A mapping camera of 0.72 kg, 74 by 100 in plan with its corners rounded by 6, hangs in a drone on four soft silicone dampers and must drop out downward for service while the dampers stay. We need the ring between the two. The dampers stand below it at x = ±40, y = ±61 from the lens axis, each with an M4 thread. The camera comes up from below on its own plate, 100 by 100 and 2 thick, held by four M3 x 6 screws at x = ±44, y = ±30. Pillars 5.5 thick stand at x = ±57, y = ±76 and must not be touched when the camera swings. Manoeuvres reach 3.8 g. One per aircraft, 40 a year.

The camera and its plate pull with about 28 N at 3.8 g, shared by four dampers. A flat ring is enough, provided it is stiff against the soft silicone and holds threads. Laser-cut 6061 sheet, 3 thick, does both.

The window is 76 by 102, 1 mm clear all round the camera, so the camera passes through from below without loosening a damper. Outside it the ring measures 100 by 138: 12 remain along each side for the camera's screws, and 18 at each end for the dampers. Its corners are rounded by 8 and stay clear of the pillars.

The damper holes are 4.5, clearance for M4. The four inner holes are tapped M3. The screws pass 2 of plate and fill the full 3 of thread, six turns, so no loose nuts are needed above the camera.

A slot of 56 by 8 in each end takes out metal between the damper holes.

CAD program (build123d, mm):

```python
"""Camera frame. Stands on the four dampers; the camera passes through it from below."""

from build123d import *

CLEAR = {3: 3.4, 4: 4.5, 5: 5.5, 6: 6.6}
CAMERA = (74, 100, 45)
CAMERA_FRAME = (100, 138, 3)
CAMERA_BOLTS = (44, 30)
DAMPERS = (40, 61)
CUT = Mode.SUBTRACT


def corners(x, y):
    return [(i * x, j * y) for i in (1, -1) for j in (1, -1)]


with BuildPart() as frame:
    with BuildSketch():
        RectangleRounded(*CAMERA_FRAME[:2], 8)
        RectangleRounded(CAMERA[0] + 2, CAMERA[1] + 2, 6, mode=CUT)
        with Locations((0, DAMPERS[1] - 1), (0, 1 - DAMPERS[1])):
            SlotOverall(56, 8, mode=CUT)
        with Locations(*corners(*DAMPERS)):
            Circle(CLEAR[4] / 2, mode=CUT)
        with Locations(*corners(*CAMERA_BOLTS)):
            Circle(1.5, mode=CUT)
    extrude(amount=CAMERA_FRAME[2])

result = frame.part
```
